This fixed body of an indoor robot joint passes 71 N m, and 62 N m of tilting, from gear to robot link; 1,000 a year. Behind its front face it holds (mm) a 67 bearing plate to 1.5, a bonded 65 stator from 4.5 to 18.5 (windings 62 round, to 27), a 32 x 7 bearing from 22.5 with a snap ring ahead, a cover of 77 bore from 29, and a 63 encoder ring at 41.2 with six M2 (40°, every 60°) and a 2 dowel (130°) on a 59 circle. Eight M2.5 (22.5°, every 45°) and a 3 dowel (-101.25°) on a 72 circle join the gear, eight radial M3 (0°, every 45°) at 6 the link's 80 socket; the motor's leads leave at -123°, clear of a 53 disc that spins from 38 to 41 and whose set screw (60°, at 36.25) takes a key.

Bearing, stator and plate must share one axis, so their seats are turned in one piece of 6061-T6. A casting would need the same cuts.

The bearing sits in a raised boss, 36 mm outside, that stands inside the ring of windings, so the bearing reaches only 2.5 mm behind them. Its seat is 31.99 mm, a light press. The space for the windings widens to 71 mm behind the stator's shoulder, and the floor behind them is 1.5 mm thick between three ribs.

An 8 mm channel in the stator's seat lets the leads pass as the stator goes in, and they leave through a 4.5 mm hole. A closed collar, 65 mm outside and 55 mm inside, separates them from the disc, which it clears by 1 mm. A 4 mm hole in it admits the key.

Each radial M3 carries 71 / (8 × 0.04) = 222 N. Its thread is 4.5 mm deep, and the drilled hole leaves 1.75 mm of wall outside the stator's seat, or 1 mm at the point of a 118° drill.

CAD program (FreeCAD, mm):

```python
"""Stator casing.

z = 0 is its front face and +z points forward, to the gear, so z is negative behind that face.
Depths that are given as constants, such as STATOR_DEPTH and HOLLOW_FROM, are positive.
Angles run anticlockwise from +x, seen from the front.
"""

import math
import FreeCAD as App
import Part
from FreeCAD import Vector

PITCH = {2: 0.4, 2.5: 0.45, 3: 0.5}
TAP_RUN_OUT, REAM_STOCK = 1.2, 0.2  # drilled depth under a blind thread; left on the diameter for the reamer
EDGE, LEAD_IN = 0.3, 0.5
BOND = 0.1
COVER_PLAY = 0.1
REGISTER_GRIP = 0.01
PRESS_GRIP = 0.02
DOWEL_D = 3
DOWEL_FLOOR = 0.5
BODY_D, BOLT_PCD, BOLTS = 80, 72, 8
BOLT_STAGGER = 180 / BOLTS
BALL_OD = 32
BALL_W = 7
SNAP_GROOVE_W = 1.3
SNAP_T = 1.2
SNAP_GROOVE_D = 33.2
BRIM_DOWEL_ANGLE, BRIM_DOWEL_IN = -101.25, 5  # it backs the friction that passes the torque to the casing
STATOR_D = 65
CASING_L, SPIGOT_L, STEP_D, STEP_DEPTH = 29, 3.5, 67, 1.5
STATOR_DEPTH, SHOULDER_D = 18.5, 62.5
BOSS_D, BOSS_FOOT_D, BOSS_DEPTH, BOSS_MARGIN, BOSS_LIP_D = 36, 37, 20, 1.3, 29
BEARING_END_PLAY = 0.1  # behind the bearing, which a spring washer at the shaft's other bearing draws forward against its snap ring
HOLLOW_D, HOLLOW_FROM, HOLLOW_TO = 71, 20.5, 27.5  # relief behind the stator's shoulder
FLOOR_T, CASING_RIBS, CASING_RIB_W, CASING_RIB_ANGLE = 1.5, 3, 3, -5
RIM_THREAD, MOUNT_THREAD, MOUNT_Z = 8, 4.5, -6
VENT_D, VENT_R, VENT_ANGLE = 6, 26.5, -47
GUARD_OD, GUARD_ID, GUARD_LIP, GUARD_THREAD, KEY_HOLE_D = 65, 55, 1, 5.5, 4  # a collar between the motor's leads and the spinning carrier
LEAD_X, LEAD_Y, LEAD_HOLE_D, LEAD_HOLE_DEPTH = 1.3, -35.2, 4.5, 10  # the leads' way, outside the collar, before the turn by REAR_CLOCK
LEAD_CHANNEL_W = 8  # along the stator's seat and through its shoulder, where the leads pass as the stator goes in
CARRIER_HUB_L = 5
CARRIER_STEP_L = 3.5
CARRIER_T = 3
CARRIER_SET_ANGLE = 60
CODE_T = 1.5
SENSOR_H = 0.9
READ_GAP = 0.5
SEAT_D = 63
SEAT_WALL_H = 4.3
SEAT_PCD = 59
SEAT_SCREWS = 6
SEAT_SCREW_ANGLE = 15
SEAT_DOWEL_D = 2
SEAT_DOWEL_IN = 3.5
SEAT_DOWEL_ANGLE = 165
BOARD_T = 1.6
COVER_BORE = 77
STATOR_Z = -STATOR_DEPTH
SNAP_Z = -BOSS_DEPTH - BOSS_MARGIN - SNAP_T
SNAP_GROOVE_Z = SNAP_Z + SNAP_T - SNAP_GROOVE_W
REAR_BEARING_Z = SNAP_Z - BALL_W
BOSS_LIP_Z = REAR_BEARING_Z - BEARING_END_PLAY
CASING_END_Z = -CASING_L - SPIGOT_L
CARRIER_L = CARRIER_HUB_L + CARRIER_STEP_L + CARRIER_T
CODE_Z = REAR_BEARING_Z - CARRIER_L
SEAT_Z = CODE_Z - CODE_T - READ_GAP - SENSOR_H - BOARD_T
GUARD_Z = SEAT_Z + SEAT_WALL_H
REAR_CLOCK = -35
AXIS = Vector(0, 0, 1)


def polar(radius, angle):
    return radius * math.cos(math.radians(angle)), radius * math.sin(math.radians(angle))


def spaced(count, start=0):
    return [start + k * 360 / count for k in range(count)]


def corners(section):
    """A closed turned section as (diameter, z) points, with its chamfers worked out."""
    points = []
    for k, (d, z, *size) in enumerate(section):
        if not size:
            points.append((d, z))
            continue
        for next_d, next_z, *_ in (section[k - 1], section[(k + 1) % len(section)]):
            share = size[0] / math.hypot((next_d - d) / 2, next_z - z)
            points.append((d + (next_d - d) * share, z + (next_z - z) * share))
    return points


def turned(points):
    """The solid of revolution round z of a closed section of (diameter, z) points."""
    outline = [Vector(d / 2, 0, z) for d, z in points]
    return Part.Face(Part.makePolygon(outline + outline[:1])).revolve(Vector(0, 0, 0), AXIS, 360)


def stepped_hole(d, depth, mouth_d, drill_d, drill_depth):
    """The cutter of a countersunk hole down from z = 0, with a narrower drilled end; mouth_d is its width at z = EDGE."""
    return turned([(0, EDGE), (mouth_d, EDGE), (d, EDGE - (mouth_d - d) / 2), (d, -depth),
                   (drill_d, -depth), (drill_d, -drill_depth), (0, -drill_depth)])


def tapped_hole(size, depth):
    """The cutter of a blind tapped hole, with its lead-in and the tap drill's run-out."""
    return stepped_hole(size, depth, size + 4 * EDGE, size - PITCH[size], depth + TAP_RUN_OUT)


def dowel_hole(d, depth, grip=PRESS_GRIP):
    """The cutter of a blind reamed hole, for a dowel that is pressed in to depth."""
    return stepped_hole(d - grip, depth + DOWEL_FLOOR, d + 4 * EDGE, d - REAM_STOCK, depth + 2 * DOWEL_FLOOR)


def radial(radius, angle, z):
    """A place on a round face, with its z pointing outward."""
    return App.Placement(Vector(*polar(radius, angle), z), App.Rotation(AXIS, Vector(*polar(1, angle), 0)))


def rearward(radius, angle, z):
    """A place on a rear face, with its z pointing backward."""
    return App.Placement(Vector(*polar(radius, angle), z), App.Rotation(Vector(1, 0, 0), 180))


FIXED_SEAT_D = BALL_OD - REGISTER_GRIP
GUARD_END = GUARD_Z - GUARD_LIP
CASING_OUTSIDE = [(GUARD_OD, GUARD_END), (GUARD_OD, CASING_END_Z), (COVER_BORE - COVER_PLAY, CASING_END_Z, LEAD_IN),
                  (COVER_BORE - COVER_PLAY, -CASING_L), (BODY_D, -CASING_L, EDGE), (BODY_D, 0, EDGE)]
CASING_INSIDE = [(SEAT_D, GUARD_END, EDGE), (SEAT_D, GUARD_Z), (GUARD_ID, GUARD_Z), (GUARD_ID, CASING_END_Z),
                 (BOSS_LIP_D, CASING_END_Z, EDGE), (BOSS_LIP_D, BOSS_LIP_Z), (FIXED_SEAT_D, BOSS_LIP_Z),
                 (FIXED_SEAT_D, SNAP_GROOVE_Z), (SNAP_GROOVE_D, SNAP_GROOVE_Z),
                 (SNAP_GROOVE_D, SNAP_GROOVE_Z + SNAP_GROOVE_W), (FIXED_SEAT_D, SNAP_GROOVE_Z + SNAP_GROOVE_W),
                 (FIXED_SEAT_D, -BOSS_DEPTH, EDGE),
                 # room for the end windings round the raised bearing boss
                 (BOSS_D, -BOSS_DEPTH), (BOSS_D, -HOLLOW_TO), (HOLLOW_D, -HOLLOW_TO), (HOLLOW_D, -HOLLOW_FROM),
                 (SHOULDER_D, -HOLLOW_FROM), (SHOULDER_D, STATOR_Z), (STATOR_D + BOND, STATOR_Z), (STATOR_D + BOND, -STEP_DEPTH, EDGE),
                 (STEP_D, -STEP_DEPTH), (STEP_D, 0, EDGE)]
GUARD_ANGLES, GUARD_DOWEL_ANGLE = spaced(SEAT_SCREWS, REAR_CLOCK + SEAT_SCREW_ANGLE), REAR_CLOCK + SEAT_DOWEL_ANGLE
LEAD_R, LEAD_ANGLE = math.hypot(LEAD_X, LEAD_Y), REAR_CLOCK + math.degrees(math.atan2(LEAD_Y, LEAD_X))
LEAD_CHANNEL_R = (HOLLOW_D - LEAD_CHANNEL_W) / 2
CARRIER_SET_Z = -CARRIER_HUB_L - CARRIER_STEP_L / 2
CASING_POCKET_R = 4


def casing_pockets():
    """The three pockets between the ribs of the casing's floor."""
    floor_z = CASING_END_Z + FLOOR_T
    height = -HOLLOW_TO - floor_z
    base = Vector(0, 0, floor_z)
    ring = Part.makeCylinder(SHOULDER_D / 2, height, base).cut(Part.makeCylinder(BOSS_FOOT_D / 2, height, base))
    for angle in spaced(CASING_RIBS):
        rib = Part.makeBox(BODY_D / 2, CASING_RIB_W, height, Vector(0, -CASING_RIB_W / 2, floor_z))
        ring = ring.cut(rib.rotated(Vector(0, 0, 0), AXIS, angle))
    pockets = []
    for pocket in ring.Solids:
        upright = [e for e in pocket.Edges if e.BoundBox.ZLength > height / 2]
        pocket = pocket.makeFillet(CASING_POCKET_R + 0.5, upright)
        pockets.append(pocket.rotated(Vector(0, 0, 0), AXIS, CASING_RIB_ANGLE))
    return pockets


casing = turned(corners(CASING_OUTSIDE + CASING_INSIDE[::-1]))

cutters = casing_pockets()
cutters.append(Part.makeCylinder(VENT_D / 2, CASING_END_Z + FLOOR_T - GUARD_END, Vector(*polar(VENT_R, VENT_ANGLE), GUARD_END)))
cutters.append(Part.makeCylinder(LEAD_HOLE_D / 2, LEAD_HOLE_DEPTH, Vector(*polar(LEAD_R, LEAD_ANGLE), CASING_END_Z)))
cutters.append(Part.makeCylinder(LEAD_CHANNEL_W / 2, HOLLOW_FROM, Vector(*polar(LEAD_CHANNEL_R, LEAD_ANGLE), -HOLLOW_FROM)))

# the collar carries the encoder seat, and lets a key reach the carrier's set screw
for a in GUARD_ANGLES:
    cutters.append(tapped_hole(2, GUARD_THREAD).transformed(rearward(SEAT_PCD / 2, a, GUARD_Z).toMatrix()))
seat_dowel = dowel_hole(SEAT_DOWEL_D, SEAT_DOWEL_IN, grip=0)  # an m6 pin in H7; it only clocks the seat
cutters.append(seat_dowel.transformed(rearward(SEAT_PCD / 2, GUARD_DOWEL_ANGLE, GUARD_Z).toMatrix()))
cutters.append(Part.makeCylinder(KEY_HOLE_D / 2, BODY_D / 2, Vector(0, 0, REAR_BEARING_Z + CARRIER_SET_Z),
                                 Vector(*polar(1, CARRIER_SET_ANGLE), 0)))

for a in spaced(BOLTS, BOLT_STAGGER):
    cutters.append(tapped_hole(2.5, RIM_THREAD).translated(Vector(*polar(BOLT_PCD / 2, a), 0)))
cutters.append(dowel_hole(DOWEL_D, BRIM_DOWEL_IN).translated(Vector(*polar(BOLT_PCD / 2, BRIM_DOWEL_ANGLE), 0)))

# The fixed link is a close socket round the body, 25 long or more, which bears the tilting moment and carries off heat.
# Its 8 radial M3 reach 4.5 into the casing at most, and pass the torque alone: 222 N each at 71 N m.
for a in spaced(BOLTS):
    cutters.append(tapped_hole(3, MOUNT_THREAD).transformed(radial(BODY_D / 2, a, MOUNT_Z).toMatrix()))

for cutter in cutters:
    casing = casing.cut(cutter)

result = casing.removeSplitter()
Part.show(result)
```
